An M12 copper stud carries 600 A of welding current through an 18 mm hole in an earthed steel wall 6 mm thick, and two of these parts, one from each side, keep it from touching. A 24 mm washer and a nut press on each; the stud grows warm, the nuts are retightened now and then, and conductive grinding dust settles on the outside. With two in every machine, the yearly number is 50.

The part has to insulate, centre the stud and stay hard under a nut while warm. A thermoplastic would creep and leave the stud loose in the wall. The cable lugs are clamped between nuts further out on the stud, not against the bushes, but a loose stud turns with those nuts and can work them loose, and a loose lug heats up at 600 A. Phenolic laminate keeps its thickness. At 50 a year it is turned from rod and parted off.

The 30 mm flange is 4 mm thick and stands 3 mm out beyond the washer. Dust has to bridge 7 mm of surface to reach the wall.

The 17.6 mm collar centres the bush in the hole. It is 2.7 mm long, so two of them fill 5.4 mm of the 6 mm wall and never meet. The nuts then clamp the flanges on the steel and not the collars on each other. The bore is 12.5 mm, which clears the stud.

The part in build123d (millimetres):

```python
"""Stud bush. One from each side keeps the return stud off the wall."""

from math import dist
from build123d import *

BUSH_D, BUSH_T, BUSH_HOLE, BUSH_L = 30, 4, 18, 2.7


def chamfered(corners):
    """The outline through corners (r, z); a third number chamfers that corner."""
    points = []
    for before, corner, after in zip([corners[-1], *corners], corners, [*corners[1:], corners[0]]):
        if len(corner) == 2:
            points.append(corner)
            continue
        for other in (before, after):
            share = corner[2] / dist(corner[:2], other[:2])
            points.append((corner[0] + (other[0] - corner[0]) * share, corner[1] + (other[1] - corner[1]) * share))
    return points


def half_section(corners):
    with BuildSketch(Plane.XZ) as sketch:
        Polygon(*chamfered(corners), align=None)
    return sketch.sketch


STUD_BUSH = [(6.25, -BUSH_L), (BUSH_HOLE / 2 - 0.2, -BUSH_L, 0.5), (BUSH_HOLE / 2 - 0.2, 0), (BUSH_D / 2, 0), (BUSH_D / 2, BUSH_T), (6.25, BUSH_T)]

with BuildPart() as bush:
    revolve(half_section(STUD_BUSH), Axis.Z)

result = bush.part
```
